Job: a splash wall round a gearbox that stands between two plates, 100 a year.

The gearbox is 42 mm square with 4 mm corner radii. Measure sideways from its axis, and upwards from the lower plate's top, z = 0. The upper plate's underside is at z = 43. Your part's foot is bedded in sealant in a recess 1.2 mm deep, which will be cut to your outline. Its top presses on a gasket in a recess 1 mm deep in the upper plate; the gasket should be 2 mm thick when squeezed.

The nearest bolt head begins 31 mm from the gearbox's axis, square to one of its sides, and a bead of sealant has to fit round the foot. Posts carry the plates, so the only load is the gasket's pressure. Rain, splash and sun; 0 to 45 °C.

With almost no load, a short length of thin tube is enough. A round tube would have to clear the gearbox's corners, 28 mm from its axis. With 1 mm of air and a 2 mm wall it reaches 31 mm, right up to the bolt head, and leaves no room for the sealant. A square tube follows the gearbox.

Box section 48 x 48 mm with a 2 mm wall leaves 1 mm on each side. It ends 24 mm from the axis, so there are 7 mm to the bolt for the sealant. The outer corners have a 6 mm radius. This is not a usual stock size, and stock aluminium box has nearly square corners. So the section is milled from stock 50 x 50 mm box with a 5 mm wall: 1 mm comes off each side outside and 2 mm inside, which leaves the 2 mm wall.

The length is 1.2 + 43 + 1 - 2 = 43.2 mm, from the lower recess to the squeezed gasket. Both ends are milled square after sawing, because the gasket needs an even edge. The section is 6063 aluminium, a usual alloy for such profiles, painted white against the wet.

The part in build123d (millimetres):

```python
"""Sleeve. Here z = 0 is its foot, 1.2 mm below the lower plate's top."""

from build123d import *

POST_L = 43
SLEEVE_W, SLEEVE_R, SLEEVE_WALL = 48, 6, 2
SLOT_DEPTH = 1.2
SEAT_DEPTH = 1
GASKET_FITTED = 2
SLEEVE_L = SLOT_DEPTH + POST_L + SEAT_DEPTH - GASKET_FITTED


def sleeve_band(inward=0, outward=0, x=0, z=0):
    """The section of the sleeve's wall, widened by so much on each side."""
    with BuildSketch(Plane.XY.offset(z)) as band:
        with Locations((x, 0)):
            for grow, mode in ((outward, Mode.ADD), (-SLEEVE_WALL - inward, Mode.SUBTRACT)):
                RectangleRounded(SLEEVE_W + 2 * grow, SLEEVE_W + 2 * grow, SLEEVE_R + grow, mode=mode)
    return band.sketch


with BuildPart() as sleeve:
    extrude(sleeve_band(), SLEEVE_L)

result = sleeve.part
```
